The planer-thicknesser's frame has two upright side plates, 8 mm thick and 316 mm apart, standing on the floor. Your panel joins them at each end, keeps them square and closes the space below the thicknessing table.

With the floor as datum, the table's underside comes down to 523 mm and its ends come within 1 mm of the panel's plane, so the panel must stay below that. On the frame's centre line, 444 mm up, a 14 mm handwheel shaft passes through at one end. At the other end an 8 mm locking stud passes at the same point.

The frame may be pushed sideways with 500 N at the top. Chips and dust collect around it. There are two in each machine, so 400 a year.

One panel can serve both ends, because shaft and stud pass at the same point. A single 14.5 mm hole clears both, and all 400 are alike.

It is a plain rectangle, 316 mm wide to fit between the side plates and 518 mm high. That leaves 5 mm under the table at its lowest. I cut it by laser from 4 mm S235 steel. A flat sheet welded along both edges is very stiff against racking: 500 N over a section of 316 × 4 mm is only 0.4 MPa of shear. The thickness is there for the weld to the 8 mm sides. Powder coating comes after welding, so the joints are covered too.

The part in FreeCAD (millimetres):

```python
"""End panel. Its origin lies 824 mm above the floor, so the panel's foot is at z = -824."""

import FreeCAD as App
import Part
from FreeCAD import Vector

TOP = 860  # working height
WALL = 4
STUB = 14
SHELF_Z, QUILL_LOCK_Z = -142, -200
KNIFE_CIRCLE = 72
FLOOR = KNIFE_CIRCLE / 2 - TOP
SIDE_X = 158
THICK_SHELF = -322
COLUMN_LOCK_Z = THICK_SHELF + QUILL_LOCK_Z - SHELF_Z

panel = Part.makeBox(2 * SIDE_X, WALL, THICK_SHELF + 16 - FLOOR, Vector(-SIDE_X, 0, FLOOR))

# for the handwheel's shaft at one end, and the column's lock at the other
hole = Part.makeCylinder((STUB + 0.5) / 2, WALL + 2, Vector(0, -1, COLUMN_LOCK_Z), Vector(0, 1, 0))

result = panel.cut(hole)
Part.show(result)
```
